- Seals an encoder cover to the flat back of a motor against coolant and oil, IP65, at up to 90 °C.
- The cover stops on metal and leaves a gap of 0.8.
- Datum: motor axis. The cover's rim is a ring from 81 to 90 diameter. It is joined on top by a box 42 wide with side walls of 3; the room inside the box ends 62 above the axis.
- The motor's back face ends 65 above the axis.
- A pilot of 63.8 diameter stands inside and must pass through.
- Four M4 screws on a 73 circle at 45° run through columns of 13.5. Their heads are not sealed, so water can come down along them.
- 5,000 a year.

A gap fixed at 0.8 mm suits 1 mm sheet: it is squeezed by a fifth, whatever the screws' torque. Nitrile stands coolant and oil at this temperature, and a steel-rule die cuts the outline and all holes together.

The outline follows the rim: a 90 mm disc and a box 42 wide. It stops 64.8 above the axis, just inside the edge of the motor's back. The strip is 4 mm wide round the ring, 3.5 mm along the box's sides and 3.3 mm at its top.

The screws need their own seal, since water can follow them from outside. The sheet therefore runs inward as an ear round each hole. Where the pilot's 64.4 mm opening cuts into an ear, about 2 mm of rubber still lies between the hole and the inside. That is the narrowest place. All corners of the opening are rounded by 1 mm against tearing.

CAD program (build123d, mm):

```python
"""Cover gasket."""

import math
from build123d import *

FRAME = 130
HALF = FRAME / 2
SHEET_GASKET = 1
CLEAR = {3: 3.4, 4: 4.5, 8: 8.4}  # ISO 273 clearance holes
COVER_PILOT_D = 64
COVER_D = 88
BAND_D = 90
TURRET_W = 41
COVER_WALL = 3
COVER_PCD = 73
COVER_M = 4
COLUMN_D = 13.5


def polar(radius, angle):
    return radius * math.cos(math.radians(angle)), radius * math.sin(math.radians(angle))


COVER_POINTS = [polar(COVER_PCD / 2, 45 + 90 * k) for k in range(4)]

with BuildPart() as part:
    with BuildSketch() as outline:
        Circle(BAND_D / 2)
        Rectangle(TURRET_W + 1, HALF - 0.2, align=(Align.CENTER, Align.MIN))
        fillet(outline.vertices(), 1.5)
    extrude(amount=SHEET_GASKET)
    with BuildSketch() as opening:
        Circle(COVER_D / 2 - COVER_WALL)
        Rectangle(TURRET_W - 2 * COVER_WALL, HALF - COVER_WALL - 0.5, align=(Align.CENTER, Align.MIN))
        with Locations(*COVER_POINTS):
            Circle(COLUMN_D / 2 - 0.5, mode=Mode.SUBTRACT)
        Circle(COVER_PILOT_D / 2 + 0.2)
        fillet(opening.vertices(), 1)
        with Locations(*COVER_POINTS):
            Circle(CLEAR[COVER_M] / 2)
    extrude(amount=SHEET_GASKET, mode=Mode.SUBTRACT)

result = part.part
```
